- Body of a servo motor, partly sunk in a bracket. It holds the stator, leads about 300 W of heat away and keeps water out. 400 a year.
- Stations from the bracket's far face; the motor's rear is positive.
- Bracket: 116 mm bore, near face at 67.5. Four M5 screws at (35, 56) and quarter turns clamp the rear shield, this part and the bracket.
- Front shield: 101 mm spigot, face at 30, six M3 on a 108 mm circle.
- Stator: 108 mm, 45 to 85, 15 N m peak, with a 2.5 deep keyway below for a 4 mm pin. Windings 98 mm across, to 93.
- Brake: 96 mm across, 103 to 130; wires pass round it.
- Rear shield: 114 mm spigot, face at 133, two M3 at (-35, 56) and (35, -56), a 4 mm dowel at (56, 35).
- Four M12 glands on top: three at 97, 24 apart, one at 116.
- Room: 75 mm to each side of the axle.

Behind the bracket the outside keeps one section, and 400 a year repay a die. Extruded 6063-T6 brings the lobes, cooling ribs, an 80 mm flat for the glands and four 6 mm channels for the long screws, which stay as extruded.

The front 37.5 mm is turned to a 115.7 mm nose with an O-ring. It lies close in the bracket's bore and passes heat into it. Its wall round the stator is 3.9 mm, and 2.5 under the O-ring.

The stator seat is 0.18 under size. At 150 °C it opens by 108 × 0.000023 × 130 = 0.32, so the stator drops in from the rear and grips when cold. A pressed pin at station 81 clocks it and backs up the grip.

Behind the stator the bore widens to 114. That leaves 8 mm round the winding and 9 round the brake for wires. Stator seat and both shield seats are bored in one chucking, so rotor and stator share a centre.

CAD program (CadQuery, mm):

```python
"""Motor housing."""

import math
import cadquery as cq

PITCH = {2: 0.4, 3: 0.5, 4: 0.7, 5: 0.8, 8: 1.25, 12: 1.75}
TAP_DRILL = {2: 1.6, 3: 2.5, 4: 3.3, 5: 4.2, 8: 6.8, 12: 10.2}
DRILL_POINT = 140
EDGE, LEAD_IN = 0.5, 1
SPIGOT_PLAY = 0.04
LIGHT_PRESS = 0.02
GROOVE_WIDTH = 2.7
GROOVE_DEPTH = 1.6
BORE_R = 58  # through the bracket: the front shield's rim centres the motor in it, and the nose has play
BRACKET_T = 67.5
SHIELD_SCREW_R, SHIELD_SCREWS, SHIELD_SCREW, SHIELD_THREAD = 54, 6, 3, 7.5
STATOR_R = 54
STACK_Z = 45
STACK_L = 40
MOTOR_R, MOTOR_SIDE, MOTOR_TOP, LOBE_OUT, LOBE_IN, LOBE_EDGE, LOBE_ROOT = 62, 62.5, 64, 40, 26, 2, 1.5
RIB_PITCH, RIB_GROOVE_R, FACE_GROOVES, FACE_GROOVE_AT, NOTCH_GROOVES, NOTCH_GROOVE_AT = 2.2, 0.55, 4, 32.5, 5, 54.5
MOTOR_NOSE_Z, MOTOR_END_Z = 30, 133
NOSE_BORE_R, MOTOR_BORE_R = 50.5, 57  # the stator comes from the rear with its leads behind it; the wide bore is the wiring room
STATOR_GRIP = 0.18
NOSE_PLAY = 0.3
NOSE_GROOVE_Z = 62
STATOR_PIN_D = 4
STATOR_PIN_Z = 81
TIE_AT = (35, 56)
TIES = 4
TIE_CHANNEL_D = 6  # the screws' ways through the housing stay as extruded
GLAND_Z, GLAND_PITCH, BRAKE_GLAND_Z = 97, 24, 116
GLAND_THREAD = 12
END_SCREW = 3
END_THREAD = 8.5
END_DOWEL_D = 4
END_DOWEL_DEPTH = 6


def o_ring_groove(bore_r, station, play=SPIGOT_PLAY):
    """Corners of a groove in the spigot for this bore, in the order of rising stations."""
    radius, floor = spigot(bore_r, play), bore_r - GROOVE_DEPTH
    return [(radius, station), (floor, station), (floor, station + GROOVE_WIDTH), (radius, station + GROOVE_WIDTH)]


def spigot(bore_r, play=SPIGOT_PLAY):
    return bore_r - play / 2


def seat(outside, grip):
    return (outside - grip) / 2


STATOR_SEAT_R = seat(2 * STATOR_R, STATOR_GRIP)
NOSE_R = spigot(BORE_R, NOSE_PLAY)
STATOR_PIN_HOLE, END_DOWEL_HOLE = (diameter - LIGHT_PRESS for diameter in (STATOR_PIN_D, END_DOWEL_D))
STACK_END_Z = STACK_Z + STACK_L
MOTOR_NOSE_OUT = [(NOSE_R - EDGE, MOTOR_NOSE_Z), (NOSE_R, MOTOR_NOSE_Z + EDGE),
                  *o_ring_groove(BORE_R, NOSE_GROOVE_Z, NOSE_PLAY), (NOSE_R, BRACKET_T)]
MOTOR_IN = [(NOSE_BORE_R + LEAD_IN, MOTOR_NOSE_Z), (NOSE_BORE_R, MOTOR_NOSE_Z + LEAD_IN),
            (NOSE_BORE_R, STACK_Z), (STATOR_SEAT_R, STACK_Z),
            (STATOR_SEAT_R, STACK_END_Z), (STATOR_SEAT_R + LEAD_IN, STACK_END_Z + LEAD_IN),
            (MOTOR_BORE_R, STACK_END_Z + LEAD_IN),
            (MOTOR_BORE_R, MOTOR_END_Z - LEAD_IN), (MOTOR_BORE_R + LEAD_IN, MOTOR_END_Z)]


def around(radius, count, start=0):
    """Evenly spaced places on a circle."""
    return [(radius * math.cos(a), radius * math.sin(a)) for a in (math.radians(start + 360 * k / count) for k in range(count))]


SHIELD_SCREW_AT = around(SHIELD_SCREW_R, SHIELD_SCREWS)
TIE_SCREW_AT = around(math.hypot(*TIE_AT), TIES, math.degrees(math.atan2(TIE_AT[1], TIE_AT[0])))
END_SCREW_AT, END_DOWEL_AT = [(-x, y) for x, y in TIE_SCREW_AT[::2]], [TIE_AT[::-1]]  # in lobes that have no tie screw
GLAND_AT = [(GLAND_Z, GLAND_PITCH), (GLAND_Z, 0), (GLAND_Z, -GLAND_PITCH), (BRAKE_GLAND_Z, 0)]


def top_face(height, station=0):
    """A face that looks up; its x runs along the axle."""
    return cq.Plane(origin=(0, height, station), xDir=(0, 0, 1), normal=(0, 1, 0))


def at(places, station):
    return [(x, y, station) for x, y in places]


def revolved(outside):
    """The solid between this outline, in the order of rising stations, and the axis."""
    corners = [*outside, (0, outside[-1][1]), (0, outside[0][1])]
    return cq.Workplane("XZ").polyline(corners).close().revolve(360, (0, 0, 0), (0, 1, 0))


def mouth(diameter):
    """Chamfer at the mouth of a tapped or reamed hole."""
    return 0.2 if diameter < 3 else 0.3 if diameter < 5 else 0.5 if diameter < 10 else 0.8


def point_length(diameter):
    return diameter / 2 / math.tan(math.radians(DRILL_POINT / 2))


def drilled_depth(thread, depth):
    return depth + 3 * PITCH[thread]


def hole_tool(outside, core):
    """A hole of this outline with the drill's point below it."""
    tip = (0, outside[0][1] - point_length(core))
    return cq.Workplane("XZ").polyline([tip, *outside, (0, 0)]).close().revolve(360, (0, 0, 0), (0, 1, 0))


def tapped_hole(thread, depth):
    """A blind tapped hole from z = 0 downward, with its chamfer and the drill's point."""
    core, deep, edge = TAP_DRILL[thread], drilled_depth(thread, depth), mouth(thread)
    return hole_tool([(core / 2, -deep), (core / 2, -depth), (thread / 2, -depth), (thread / 2, -edge), (thread / 2 + edge, 0)], core)


def ream_drill(diameter):
    return round(diameter, 1) - 0.2


def reamed_hole(diameter, depth):
    """A blind reamed hole from z = 0 downward; the drill goes 1 deeper."""
    core, edge = ream_drill(diameter), mouth(diameter)
    return hole_tool([(core / 2, -depth - 1), (core / 2, -depth), (diameter / 2, -depth), (diameter / 2, -edge), (diameter / 2 + edge, 0)], core)


def row(centre, count):
    return [centre + RIB_PITCH * (k - (count - 1) / 2) for k in range(count)]


def motor_extrusion(station, length):
    """The extrusion: a round with a ribbed lobe each side of every corner, and a flat top for the glands."""
    lobe, middle = LOBE_OUT - LOBE_IN, (LOBE_OUT + LOBE_IN) / 2
    base = cq.Workplane("XY", origin=(0, 0, station))

    def lobes(places, width, height):
        return base.pushPoints(places).rect(width, height).extrude(length).edges("|Z").fillet(LOBE_EDGE)

    def is_root(edge):
        c = edge.Center()
        return abs(math.hypot(c.x, c.y) - MOTOR_R) < 0.01 and min(abs(c.x), abs(c.y)) > 1

    body = (
        base.circle(MOTOR_R).extrude(length)
        .union(lobes([(0, middle), (0, -middle)], 2 * MOTOR_SIDE, lobe))
        .union(lobes([(middle, -MOTOR_SIDE / 2), (-middle, -MOTOR_SIDE / 2)], lobe, MOTOR_SIDE))
        .union(lobes([(0, MOTOR_TOP / 2)], 2 * LOBE_OUT, MOTOR_TOP))
        .edges("|Z").filter(is_root).fillet(LOBE_ROOT)
    )
    grooves = [(i * MOTOR_SIDE, j * t) for t in row(FACE_GROOVE_AT, FACE_GROOVES) for i in (1, -1) for j in (1, -1)]
    grooves += [(i * t, -MOTOR_SIDE) for t in row(FACE_GROOVE_AT, FACE_GROOVES) for i in (1, -1)]
    grooves += [place for t in row(NOTCH_GROOVE_AT, NOTCH_GROOVES) for i in (1, -1) for j in (1, -1) for place in ((i * t, j * LOBE_OUT), (i * LOBE_OUT, j * t))]
    return (
        body
        .cut(base.pushPoints(grooves).circle(RIB_GROOVE_R).extrude(length))
        .cut(base.pushPoints(TIE_SCREW_AT).circle(TIE_CHANNEL_D / 2).extrude(length))
    )


housing = (
    motor_extrusion(BRACKET_T, MOTOR_END_Z - BRACKET_T)
    .union(revolved(MOTOR_NOSE_OUT))
    .cut(revolved(MOTOR_IN))
    .cut(cq.Workplane(top_face(MOTOR_TOP)).pushPoints(GLAND_AT).circle(GLAND_THREAD / 2).extrude(-MOTOR_TOP / 2))
    .cut(cq.Workplane(top_face(0, STATOR_PIN_Z)).circle(STATOR_PIN_HOLE / 2).extrude(-MOTOR_TOP))
)
shield_hole = tapped_hole(SHIELD_SCREW, SHIELD_THREAD).rotate((0, 0, 0), (1, 0, 0), 180)
for place in at(SHIELD_SCREW_AT, MOTOR_NOSE_Z):
    housing = housing.cut(shield_hole.translate(place))
for place in at(END_SCREW_AT, MOTOR_END_Z):
    housing = housing.cut(tapped_hole(END_SCREW, END_THREAD).translate(place))
for place in at(END_DOWEL_AT, MOTOR_END_Z):
    housing = housing.cut(reamed_hole(END_DOWEL_HOLE, END_DOWEL_DEPTH).translate(place))

result = housing
```
